Two of these a year form the long sides of a rover's open box body, each standing between a floor and a deck 138 mm apart, which screw to its edges with M4 at 71, 215 and 318 mm either side of the rocker pivot. The pivot axis lies 51 mm above the lower edge and takes a bearing housing with a 50 mm spigot and a 75 mm inside flange (four M5 on a 63 mm circle); from that axis, 8 mm cross walls are centred 331 mm ahead and behind and 195 mm ahead, each on three M4 at 39, 69 and 99 mm above the lower edge, a switch panel on one of the two walls takes the outer two of these heights 195 mm behind, a crossmember takes two M5 at 108 and 152 mm behind, 133 mm up, and an 8 mm cable leaves 93 mm ahead, 79 mm up. The pivot pushes up with 740 N over bumps; the crossmember, which carries the rockers' differential, can then push along each wall with 2.2 kN, 31 mm below its screws, and the pivot as hard the other way. The rover is close to its mass limit.

Everything here lies in one plane, so I cut it by laser from 6061 plate, then drill and tap it; a pair a year pays for no tooling. The plate is 670 mm long, flush with the end walls. Its 8 mm thickness comes from the edge screws: an M4 thread leaves 2 mm of metal on each side.

Strength leaves much to cut away. Four bays of 106 by 108 mm are opened, each with a 15 mm brace that rises toward the pivot, and two small windows flank the pivot itself. The cable leaves through a bay. Rails 15 mm high remain, enough for threads 9.5 mm deep. With 370 N carried to each end, the rail at the crossmember's hole sees 370 × 227 / 123 = 680 N on 76 mm², or 9 MPa. The crossmember's 2200 N adds up to 29 MPa there, and also bends the rail where it spans 96 mm over the window: taken as hinged at its ends, it bears 2200 × 31 / 96 = 710 N, which 34 mm from the end makes 24 N m on 190 mm³, or 127 MPa. Together that is 165 MPa, under the 240 MPa at which 6061-T6 yields, so the rails can't be cut lower by much. The housing's screws thread straight into the wall, so no nuts stand outside. Black anodising finishes it.

CAD program (CadQuery, mm):

```python
"""Side wall: x runs ahead from the pivot axis, y up from mid-height, 69 mm above the lower edge. FLOOR_Z and PIVOT_Z are heights above the ground."""

import math
import cadquery as cq

PITCH = {3: 0.5, 4: 0.7, 5: 0.8, 6: 1.0, 8: 1.25}
CLEAR = {3: 3.4, 4: 4.5, 5: 5.5, 6: 6.6, 8: 9}
BOX_L = 670
FLOOR_Z, FLOOR_T = 312, 2
WALL_H, WALL_T = 138, 8
WALL_Z = FLOOR_Z + FLOOR_T
WALL_MID = WALL_Z + WALL_H / 2
BAY_H, BRACE_W, BAY_R = 108, 15, 9
SIDE_BAY_W, SIDE_BAY_X = 106, (133, 258)
PEEP_X, PEEP_Z, PEEP_W, PEEP_H = 52, 26, 20, 48  # small windows beside the pivot
BULKHEAD_X = 195
CROSS_WALL_X = (-(BOX_L - WALL_T) / 2, BULKHEAD_X, (BOX_L - WALL_T) / 2)
CORNER_Z = (-30, 0, 30)
SIDE_SCREW_X = (-318, -215, -71, 71, 215, 318)
EDGE_TAP = 9.5  # depth of the M4 threads in the walls' edges
PIVOT_Z = 365
CARTRIDGE_D = 50
CARTRIDGE_PCD = 63
BAR_X = -130
CROSSMEMBER_T = 10
CROSSMEMBER_SCREWS = (-22, 22)


def circle_of(pcd, count, start=45):
    return [(pcd / 2 * math.cos(a := math.radians(start + k * 360 / count)), pcd / 2 * math.sin(a)) for k in range(count)]


def tap(workplane, m, depth):
    """Blind threads, with the core hole three pitches deeper."""
    return workplane.cboreHole(round(m - PITCH[m] + 0.01, 1), m, depth, depth + 3 * PITCH[m])


def truss_bay(width):
    """The windows of one bay, on each side of a brace that rises toward +x."""
    brace = (
        cq.Workplane("XY")
        .rect(2 * BAY_H, BRACE_W)
        .extrude(WALL_T)
        .rotate((0, 0, 0), (0, 0, 1), 45)
    )
    return cq.Workplane("XY").rect(width, BAY_H).extrude(WALL_T).cut(brace).edges("|Z").fillet(BAY_R)


windows = (
    cq.Workplane("XY")
    .center(-PEEP_X, PEEP_Z)
    .rect(PEEP_W, PEEP_H)
    .extrude(WALL_T)
    .edges("|Z")
    .fillet(BAY_R)
)
for x in SIDE_BAY_X:
    windows = windows.union(truss_bay(SIDE_BAY_W).translate((-x, 0, 0)))

pivot_y = PIVOT_Z - WALL_MID
wall = (
    cq.Workplane("XY")
    .rect(BOX_L, WALL_H)
    .extrude(WALL_T)
    .cut(windows)
    .cut(windows.mirror("YZ"))
    .faces(">Z")
    .workplane(origin=(0, 0, 0))
    .pushPoints([(0, pivot_y)])
    .hole(CARTRIDGE_D + 0.2)
    .pushPoints([(x, pivot_y + y) for x, y in circle_of(CARTRIDGE_PCD, 4)])
    .hole(5)
    .pushPoints([(x, z) for x in (*CROSS_WALL_X, -BULKHEAD_X) for z in CORNER_Z])
    .hole(CLEAR[4])
    .pushPoints([(BAR_X + x, (WALL_H - CROSSMEMBER_T) / 2) for x in CROSSMEMBER_SCREWS])
    .hole(CLEAR[5])
)
for edge in ("<Y", ">Y"):
    screws = (
        wall.faces(edge)
        .workplane(centerOption="CenterOfBoundBox")
        .pushPoints([(x, 0) for x in SIDE_SCREW_X])
    )
    wall = tap(screws, 4, EDGE_TAP)

result = wall
```
